Design a tray that holds three AAA cells (R03, up to 10.5 × 44.5 mm; pip 3.8 across, 0.8 high) in series and lifts out of a toy.

Datum: the bay's end wall (y 0), its floor there (z 0) and its middle (x 0). The bay is 36.4 wide and 13 high there, and 0.5 wider a side at the mouth. A step fills the corner beyond x −15.8, above z 9. Sprung contacts at x ±8.5, z 10.2 press at y 1.9: plus at −x, minus at +x. The door's ribs stop the tray at y 53.8; between them a hollow, 4.6 wide and up to z 10, reaches y 59.7.

Contact plates are 0.3 thick, with barbed tabs 4.0 wide. The minus strap, 6.5 high, runs from the mouth end along the outside of the +x wall. Springs need 3.9 and press with 3 N there.

A reversed cell must not connect, nor the tray fit reversed. 200,000 a year.

The tray is 36 × 51.6 × 12 mm, injection moulded in ABS, with end walls of 1.3 mm and side walls of 1.5. Everything opens upward or through the floor, so the mould needs no slides.

The cells lie 11 mm apart, the middle one turned round, each between two low rails. Beside each plus contact stand two shoulders, 4.2 mm apart and 0.55 mm proud of the plate. A pip of 3.8 mm passes and touches; a flat minus end stops short.

For that the cell must lie near the middle. At the pip's height the shoulders' draft widens their gap to 4.3 mm, which leaves 0.25 mm to spare a side. Plain dividers between the cells, 1.5 mm wide and 2.8 high, would let a 10.5 mm cell lie 0.35 mm off, and a thinner one more. Its pip could then rest on a shoulder, 0.55 mm short of the plate, and the toy would stay dead. So each cell has two rails of its own, 0.8 mm wide, 1.2 high and 6.4 apart. These hold cells of 9.5 to 10.5 mm within 0.15 mm of the middle, and the pip of one that lies askew within 0.17. A 10.5 mm cell rests on their edges, 0.03 mm above the floor. Solid dividers, 4.6 mm wide, would hold the cells as well, but make the floor 2.5 mm thick there, which cools slowly and sinks.

The wall beyond x −15.5 is only 8.6 mm high and passes under the bay's step. Turned round, the full-height side meets the step.

Four slots of 3.6 × 0.3 mm in the floor take the plates' tabs, whose barbs cut in 0.2 mm a side. The strap leaves by a slit at the mouth end and lies in a recess outside the wall, away from the cells.

A pull tab, 1.6 mm thick with a beaded end, stands 5.3 mm out of the tray, into the door's hollow, for the fingers.

The model, in CadQuery:

```python
"""Cell carrier. The origin is the middle of its underside, which lies at y 28 from the bay's end wall."""

import math
import cadquery as cq

DRAFT = 0.6  # of the pull tab and its bead
SIDES = (1, -1)
FRONT, REAR = -1, 1
CELL_L = 44.3
CELL_PITCH = 11
CARRIER = (36, 51.6, 12)
CARRIER_WALL = 1.3
CARRIER_SIDE = 1.5
CARRIER_DRAFT = 0.52
SHOULDER_GAP, SHOULDER_W, SHOULDER_PROUD, SHOULDER_TOP = 4.2, 1.8, 0.55, 8.6
RAIL_GAP, RAIL_W, RAIL_H = 6.4, 0.8, 1.2  # the gap is between the two rails under a cell
KEY_X = -15.5
PULL_TAB, PULL_BEAD = (1.6, 5.3, 7), (2.4, 1.4)  # thick, long, high; the bead at its end
PLATE_T = 0.3
PLATE_TAB = 4
SLIT = 1
BITE = 0.4
STRAP_ZS = (5.2, 11.7)


def slope(degrees):
    return math.tan(math.radians(degrees))


def rounded(width, height, radius):
    return cq.Sketch().rect(width, height).vertices().fillet(radius)


INSIDE_X, INSIDE_Y = CARRIER[0] / 2 - CARRIER_SIDE, CARRIER[1] / 2 - CARRIER_WALL  # of the carrier, at its floor
STRAP_X = CARRIER[0] / 2 + 0.05  # outer face of the strap, which runs outside the wall
CELL_WAYS = [(-CELL_PITCH, FRONT), (0, REAR), (CELL_PITCH, FRONT)]  # x, and the way that the plus pole points

wide, long, high = CARRIER
carrier = cq.Workplane("XY").placeSketch(rounded(wide, long, 1)).extrude(high, taper=CARRIER_DRAFT)

depth = high - CARRIER_WALL
spread = depth * slope(CARRIER_DRAFT)
inside = (
    cq.Workplane("XY")
    .rect(2 * (INSIDE_X + spread), 2 * (INSIDE_Y + spread))
    .extrude(depth, taper=CARRIER_DRAFT)
    .rotate((0, 0, 0), (1, 0, 0), 180)
    .translate((0, 0, high))
)
carrier = carrier.cut(inside)

# rails that hold each cell's pip between the shoulders
floor = cq.Workplane("XY", origin=(0, 0, CARRIER_WALL))
rails = (
    floor.pushPoints([(x + s * (RAIL_GAP + RAIL_W) / 2, 0) for x, _ in CELL_WAYS for s in SIDES])
    .rect(RAIL_W, CELL_L - 2)
    .extrude(RAIL_H, taper=5)
)
carrier = carrier.union(rails)

# shoulders that keep a reversed cell's flat end off the plus contact
shoulder_ys = (INSIDE_Y - PLATE_T - SHOULDER_PROUD, INSIDE_Y + 0.5)
shoulders = (
    floor.pushPoints(
        [(x + s * (SHOULDER_GAP + SHOULDER_W) / 2, way * sum(shoulder_ys) / 2) for x, way in CELL_WAYS for s in SIDES]
    )
    .rect(SHOULDER_W, shoulder_ys[1] - shoulder_ys[0])
    .extrude(SHOULDER_TOP - CARRIER_WALL, taper=CARRIER_DRAFT)
)
carrier = carrier.union(shoulders)

# slots for the tabs of the contact plates
tabs = [(x, -way) for x, way in CELL_WAYS] + CELL_WAYS[:1]
slots = (
    cq.Workplane("XY")
    .pushPoints([(x, way * (INSIDE_Y - PLATE_T / 2)) for x, way in tabs])
    .rect(PLATE_TAB - BITE, PLATE_T)
    .extrude(CARRIER_WALL)
)
carrier = carrier.cut(slots)

# the strap leaves by a slit behind the spring, and lies in a recess outside the wall
slit = cq.Workplane("XY").box(
    wide - INSIDE_X + 0.5, SLIT + 0.1, high - STRAP_ZS[0], centered=False
).translate((INSIDE_X - 0.5, INSIDE_Y - SLIT, STRAP_ZS[0]))
recess_x = STRAP_X - PLATE_T
recess = (
    cq.Workplane("XZ", origin=(0, INSIDE_Y, 0))
    .polyline(
        [
            (recess_x, STRAP_ZS[0]),
            (wide, STRAP_ZS[0]),
            (wide, high),
            (recess_x - (high - STRAP_ZS[0]) * slope(CARRIER_DRAFT), high),
        ]
    )
    .close()
    .extrude(INSIDE_Y + long)
)
carrier = carrier.cut(slit).cut(recess)

# the other side is low, and passes under the step of the bay
low_side = (
    cq.Workplane("XZ")
    .polyline(
        [
            (-wide, SHOULDER_TOP),
            (KEY_X, SHOULDER_TOP),
            (KEY_X + (high - SHOULDER_TOP) * slope(CARRIER_DRAFT), high),
            (-wide, high),
        ]
    )
    .close()
    .extrude(long, both=True)
)
carrier = carrier.cut(low_side)

# the pull tab stands out of the bay when the door is off
(thick, reach, tall), (bead_w, bead_l), end = PULL_TAB, PULL_BEAD, long / 2 + PULL_TAB[1]
tab_ys = (long / 2 - 0.5, end - bead_l / 2)
pull_tab = (
    cq.Workplane("XY", origin=(0, sum(tab_ys) / 2, 0))
    .rect(thick, tab_ys[1] - tab_ys[0])
    .extrude(tall, taper=DRAFT)
)
bead = (
    cq.Workplane("XY", origin=(0, end - bead_l / 2, 0))
    .placeSketch(rounded(bead_w, bead_l, 0.5))
    .extrude(tall, taper=DRAFT)
)
carrier = carrier.union(pull_tab).union(bead)

result = carrier
```
